We need a door over the battery of an indoor carrier, 50 a year. It must lie flush in the vehicle's flank, because people and racks pass close by, and must open by 180 degrees.

Take the centre of the doorway as datum. The doorway is 510 wide and 188 high, with 4 mm corner radii, in 3 mm sheet. Two butt hinges have their pin on its left edge, at 54 above and below the centre; each takes two M3 countersunk screws in the door, 11 from the pin and 9 either side of the hinge's middle. The latch is a snap-in flush pull with a body 52 wide and 56 high, made for 3 mm panels. Its lock sits 20 to the right of its middle, and the lock's tongue reaches 21 further; it should catch the skin by at least 5. The door closes against the front edge of the battery bay's floor, which lies level with the back of the flank's sheet, 88 to 90 below the centre.

A flat plate is enough: the door carries no load, so it needs no folded edges. The latch clips into 3 mm, and 3 mm S235 also sits flush in the 3 mm flank and gives an M3 screw six threads, so the hinges need no nuts.

I laser-cut it to 508 x 186 with 3 mm corners, which leaves a 1 mm gap all round.

The latch's place is a balance. Further right, the tongue catches more, but the strip between window and door edge gets thin. With the latch 222 mm from the centre the tongue ends at 263, so it catches 8 mm behind the skin, and 5.8 mm of strip remains. The window is 52.4 x 56.4, a close fit for the body. The four hinge threads lie 11 mm in from the doorway's left edge.

CAD program (build123d, mm):

```python
"""Battery door. Its outer face lies on z = 0, and y runs up from the ground, so the doorway's centre is at (0, 162)."""

from build123d import *

SHELL_T = 3
DOOR_W, DOOR_H, DOOR_Z, DOOR_GAP = 510, 188, 162, 1
HINGE_ZS = (108, 216)
HINGE_HOLES = (11, 9)  # from the pin, from the middle
LATCH_X = 222
LATCH_W = 52
LATCH_H = 56


def hinge_holes(side):
    """(x, y) of the hinge screws in the flank (-1) or the door (1)."""
    return [(-DOOR_W / 2 + side * HINGE_HOLES[0], z + way * HINGE_HOLES[1]) for z in HINGE_ZS for way in (-1, 1)]


with BuildPart() as door:
    with BuildSketch():
        with Locations((0, DOOR_Z)):
            RectangleRounded(DOOR_W - 2 * DOOR_GAP, DOOR_H - 2 * DOOR_GAP, 3)
        with Locations((LATCH_X, DOOR_Z)):
            RectangleRounded(LATCH_W + 0.4, LATCH_H + 0.4, 2, mode=Mode.SUBTRACT)
        with Locations(*hinge_holes(1)):
            Circle(3 / 2, mode=Mode.SUBTRACT)
    extrude(amount=-SHELL_T)

result = door.part
```
